This part closes the underside of a field robot's welded frame and carries its battery; 40 are needed a year. From its middle, with x along the body: two tubes 40 mm wide are welded on at y ±180, and bulkheads stand at x ±600 to ±603. Beyond them, upright plates at y ±200 to ±208 run out to end plates whose outer faces lie at x ±866. Doors at y ±393 start 40 mm above the underside.

The battery weighs 100 kg and measures 1,120 by 300 mm. It has M8 threads at x -500, 0 and 500, y ±110, and 16 mm pins at x ±440. A resistor unit has M5 threads at x -208 and 68, y -313 and -227. M12 lashing eyes pass through at x ±585, y ±332, into bars welded above. Stones, mud and rain strike it from below.

The battery's edges lie 10 mm from the tubes' inner faces, so its weight reaches the tubes with hardly any bending: 0.44 N/mm × 10 mm gives 12 MPa in 1.5 mm sheet. That thickness in S235 is enough, and it welds and bends easily.

The outline is laser cut. The middle is 1,206 mm long, and a tongue 424 mm wide runs out at each end under the upright plates to x ±866. Along each side a 52 mm leg is bent up by 45° over a 4 mm radius, which stiffens the edge and ends just below the doors.

The battery's holes are 10 and 18 mm, 2 mm over their screws and pins, because they lie up to a metre apart on a welded frame. The eyes only pass through 13.5 mm holes; the bars above hold their threads. Outline edges are broken by 0.3 mm for the hands that lift the sheet.

CAD program (build123d, mm):

```python
"""Floor."""

import math
from collections import defaultdict
from build123d import *

BAY_X = 600
NOSE_X = 866
FLOOR_T, FLOOR_Y, FLOOR_BEND, FLOOR_LEG = 1.5, 348, (45, 4), 52  # a bend is its angle and inner radius
MAIN_TUBE = (40, 40, 2)
MAIN_Y = 180
BULKHEAD_T = 3
HARD_POINT_T = 8
HARD_POINT_Y = MAIN_Y + MAIN_TUBE[0] / 2
EYE_THREAD = 12
EYE_BAR = 30
EYE_AT = (BAY_X - EYE_BAR / 2, 332)
CHOPPER = (300, 110, 55)
CHOPPER_AT = (-70, -270)
EDGE_BREAK = 0.3
UP = (0, 0, 1)
RIGHT = (0, -1, 0)
CLEAR = {3: 3.4, 4: 4.5, 5: 5.5, 6: 6.6, 8: 9, 10: 11, 12: 13.5}


def sin(degrees):
    return math.sin(math.radians(degrees))


def cos(degrees):
    return math.cos(math.radians(degrees))


def grid(xs, ys, z=0):
    return [(x, y, z) for x in xs for y in ys]


def both(value):
    return (-value, value)


def outline(points, plane=Plane.XY):
    """A sketch through corners; a corner's third number is its radius."""
    with BuildSketch(plane) as sketch:
        with BuildLine():
            Polyline(*(p[:2] for p in points), close=True)
        make_face()
        for x, y, radius in (p for p in points if len(p) == 3):
            fillet(sketch.vertices().sort_by_distance((x, y, 0))[0], radius)
    return sketch.sketch


def mirrored(points):
    """The whole of an outline of which the +x half is given."""
    return [*points, *((-p[0], *p[1:]) for p in reversed(points))]


def flange(half, tip_half, leg, angle, radius, t, broken=False):
    """A bend that starts at x = 0 from a sheet under z = 0 and folds up, with its leg; broken: the free edges are chamfered."""
    with BuildPart() as part:
        start = Plane((radius * sin(angle), 0, radius * (1 - cos(angle))), x_dir=(cos(angle), 0, sin(angle)), z_dir=(-sin(angle), 0, cos(angle)))
        extrude(outline([(0, -half), (leg, -tip_half), (leg, tip_half), (0, half)], start), -t, dir=start.z_dir)
        if broken:
            root = part.faces().sort_by(Axis(start.origin, start.x_dir))[0]
            chamfer([edge for edge in part.edges() - root.edges() if edge.length > 2 * t], EDGE_BREAK)
        with BuildSketch(Plane.YZ) as section:
            Rectangle(2 * half, t, align=(Align.CENTER, Align.MAX))
            if broken:
                chamfer(section.vertices(), EDGE_BREAK)
        revolve(axis=Axis((0, 0, radius), RIGHT), revolution_arc=angle)
    return part.part


def edges_broken(sheet, t):
    """A flat or bent sheet with both edges of its outline chamfered."""
    normals = defaultdict(list)
    for face in sheet.faces():
        for edge in face.outer_wire().edges():
            normals[edge].append(face.normal_at(edge @ 0.5))
    with BuildPart() as part:
        add(sheet.solid().chamfer(EDGE_BREAK, None, [edge for edge, (a, *b) in normals.items() if b and abs(a.dot(b[0])) < 0.1 and abs(edge.length - t) > 0.01]))
    return part.part


FLOOR_X, TONGUE_Y = BAY_X + BULKHEAD_T, HARD_POINT_Y + HARD_POINT_T
BATTERY_SCREWS, BATTERY_PINS, BATTERY_PIN_D = grid((-500, 0, 500), both(110)), grid(both(440), [0]), 16
BATTERY_FLOAT = 2  # ISO 273 coarse, for holes that lie a metre apart
CHOPPER_SCREWS = grid(both(CHOPPER[0] / 2 - 12), both(CHOPPER[1] / 2 - 12))
EYES = grid(both(EYE_AT[0]), both(EYE_AT[1]))


def on_floor(spots):
    """Places on the brake chopper, as they lie on the floor."""
    return [(CHOPPER_AT[0] + x, CHOPPER_AT[1] + y, 0) for x, y, _ in spots]


def floor_blank():
    """The flat between the bends."""
    half = [(TONGUE_Y + 4, NOSE_X), (TONGUE_Y + 4, FLOOR_X, 4), (FLOOR_Y, FLOOR_X), (FLOOR_Y, -FLOOR_X), (TONGUE_Y + 4, -FLOOR_X, 4), (TONGUE_Y + 4, -NOSE_X)]
    with BuildSketch() as sketch:
        add(outline([(y, x, *r) for x, y, *r in reversed(mirrored(half))]))
        for spots, d in ((BATTERY_SCREWS, 8 + BATTERY_FLOAT), (BATTERY_PINS, BATTERY_PIN_D + BATTERY_FLOAT), (EYES, CLEAR[EYE_THREAD]), (on_floor(CHOPPER_SCREWS), CLEAR[5])):
            with Locations(*spots):
                Circle(d / 2, mode=Mode.SUBTRACT)
    return sketch.sketch


with BuildPart() as part:
    extrude(floor_blank(), FLOOR_T, dir=UP)
    with Locations(*(Plane((0, side * FLOOR_Y, FLOOR_T), x_dir=(0, side, 0), z_dir=UP).location for side in (-1, 1))):
        add(flange(FLOOR_X, FLOOR_X, FLOOR_LEG, *FLOOR_BEND, FLOOR_T))

result = edges_broken(part.part, FLOOR_T)
```
